Room air enters a clean bench through a washable fleece in the roof. A frame holds the fleece so that a user can lift both out, rinse them and drop them back.

- The fleece measures 690 x 390 x 10 mm, is soft, and is bonded to the frame.
- It lies in a tray, 700 x 400 mm inside, whose slotted floor is 25 mm below the roof's top face.
- A bar handle with a foot of 188 x 8 mm, 12.7 mm high, is bonded on top in the middle. Nothing may stand above the roof.
- 1150 m³/h passes down through it; the fleece is rated at 1.5 m/s.
- It is lifted with one hand and washed in water often.
- 400 a year.

Frequent washing decides the material: bare 5052 aluminium doesn't rust and needs no coat that could chip. I fold a shallow lid from 1.21 mm sheet, 696 x 396 mm, which drops into the tray with 2 mm to spare all round.

Its rims are 11.2 mm high overall, so they stand on the tray's floor and leave exactly 10 mm for the fleece. With the handle the height comes to 23.9 mm, just under the roof.

Four windows of 322 x 172 mm open 0.22 m², so the air passes at 0.319 / 0.2215 = 1.44 m/s. The 20 mm bars between them hold the fleece flat, and the long one gives the handle its footing. The outer border is 16 mm wide. The bare frame weighs about 0.25 kg. The laser cuts the windows, four bends make the rims, and the corners stay open to drain.

The model, in OpenSCAD:

```openscad
// Prefilter frame. Drawn upside down.

$fn = 96;

T = 1.21;      // sheet thickness; order by mm, as 18 gauge aluminium is only 1.02
BEND_R = 1.5;  // inside radius
INTAKE_L = 700;
INTAKE_W = 400;
MAT_T = 10;
eps = 0.01;

// Upright rectangle on y = 0 with its two lower corners rounded.
module trough(width, height, r) {
    hull() {
        for (side = [-1, 1])
            translate([side * (width / 2 - r), r])
                circle(r);
        translate([-width / 2, r])
            square([width, height - r]);
    }
}

// Sheet bent up at both ends, as long to either side of the XZ plane.
module folded(size, height, length, t = T) {
    rotate([90, 0, 0])
        linear_extrude(length, center = true)
            difference() {
                trough(size, height, BEND_R + t);
                translate([0, t])
                    trough(size - 2 * t, height, BEND_R);
            }
}

// A plate on z = 0 with its edges bent up. The bends end `short` before the corners.
module pan(length, width, height, short = 0.5, t = T) {
    bend = BEND_R + t;
    flat_x = length - 2 * bend;
    flat_y = width - 2 * bend;

    translate([-flat_x / 2, -flat_y / 2, 0])
        cube([flat_x, flat_y, t]);
    folded(length, height, flat_y - 2 * short, t);
    rotate([0, 0, 90])
        folded(width, height, flat_x - 2 * short, t);
}

module rounded_rectangle(length, width, r) {
    offset(r = r)
        square([length - 2 * r, width - 2 * r], center = true);
}

difference() {
    pan(INTAKE_L - 4, INTAKE_W - 4, MAT_T + T);
    for (x = [-1, 1], y = [-1, 1])
        translate([x * (INTAKE_L / 2 - 8) / 2, y * (INTAKE_W / 2 - 8) / 2, -eps])
            linear_extrude(T + 2 * eps)
                rounded_rectangle(INTAKE_L / 2 - 28, INTAKE_W / 2 - 28, 5);
}
```
